Two plastic cover halves, 3.5 mm thick, leave a 10 mm gap where they meet at the back of a robot. Fill it, so that dust stays out and the halves do not rattle together.

In side view, with x forward from the robot's turning axis and z up, the covers' outer face runs straight down at x = -690 from z = 1470 to 850. There it turns, with a 32 mm outside radius, and leans forward to (-560, 684), where the covers end. The strip will stay on one half when the covers are taken off for service. Nothing inside may be touched, so do not go deeper than the covers' inner face. The hall is dusty and warm near the motors. One for each robot, 60 a year.

A straight extruded strip would have to be forced round the bend at z = 850 and would try to lift there. I cut the strip to its shape instead, from 12 mm closed-cell EPDM sponge sheet by laser, so the sheet's thickness fills the gap with 2 mm to spare. No die is needed for 60 pieces.

In side view it is a narrow band that follows the covers: straight for 620 mm, round the corner, then about 210 mm down the slope. Its inner edge is flush with the covers' inside. Its outer edge stands 2.5 mm proud, so the band is 6 mm deep. The raised edge hides small steps between the two halves and softens light knocks before they reach the plastic edges.

EPDM stands warmth and ageing well. The flat side is glued to the 3.5 mm edge of one half; the other half simply closes against it. The covers squeeze the strip from 12 mm to 10 as they close. If it were only as thick as the gap is wide, nothing would squeeze it: a few tenths of a millimetre off in sheet or covers would leave a slit for dust, and the halves could rattle. I chose closed-cell sponge because it yields by the 2 mm; solid rubber would push the covers apart.

CAD program (CadQuery, mm):

```python
"""Rear seam, lying flat: x is forward as in the brief, y is the brief's z, and z runs across the gap."""

from math import atan2, cos, sin, tan
import cadquery as cq

SHELL_OUTLINE = ((295, 610, 0), (427, 850, 32), (427, 1072, 32), (155, 1350, 2200), (-285, 1612, 60), (-690, 1612, 100), (-690, 850, 32), (-502, 610, 0))
SHELL_BOTTOM = 684
SHELL_WALL = 3.5
SEAM_W = 10  # the gap
SEAM_SQUEEZE = 2  # the closed-cell sponge yields by this much when the covers close
SLOT_REAR = (-690, 1470)
TRIM_PROUD = 2.5

low = SHELL_BOTTOM
high = SLOT_REAR[1]

# The rear wall drops straight to a rounded corner, then slopes forward to its foot.
(corner_x, corner_y, radius), (foot_x, foot_y, _) = SHELL_OUTLINE[-2:]
slope = atan2(foot_x - corner_x, corner_y - foot_y)  # from the vertical
center_x = corner_x + radius
center_y = corner_y + radius * tan(slope / 2)
outer = radius + TRIM_PROUD
inner = radius - SHELL_WALL


def bend(r, angle):
    """A point on the rounded corner, the angle counted from the upright wall."""
    return (center_x - r * cos(angle), center_y - r * sin(angle))


def foot(r):
    """Where the sloping wall meets the bottom of the shell."""
    x, y = bend(r, slope)
    return (x + (y - low) * tan(slope), low)


result = (
    cq.Workplane("XY")
    .moveTo(center_x - outer, high)
    .lineTo(*bend(outer, 0))
    .threePointArc(bend(outer, slope / 2), bend(outer, slope))
    .lineTo(*foot(outer))
    .lineTo(*foot(inner))
    .lineTo(*bend(inner, slope))
    .threePointArc(bend(inner, slope / 2), bend(inner, 0))
    .lineTo(center_x - inner, high)
    .close()
    .extrude(SEAM_W + SEAM_SQUEEZE)  # as cut, before it is squeezed
)
```
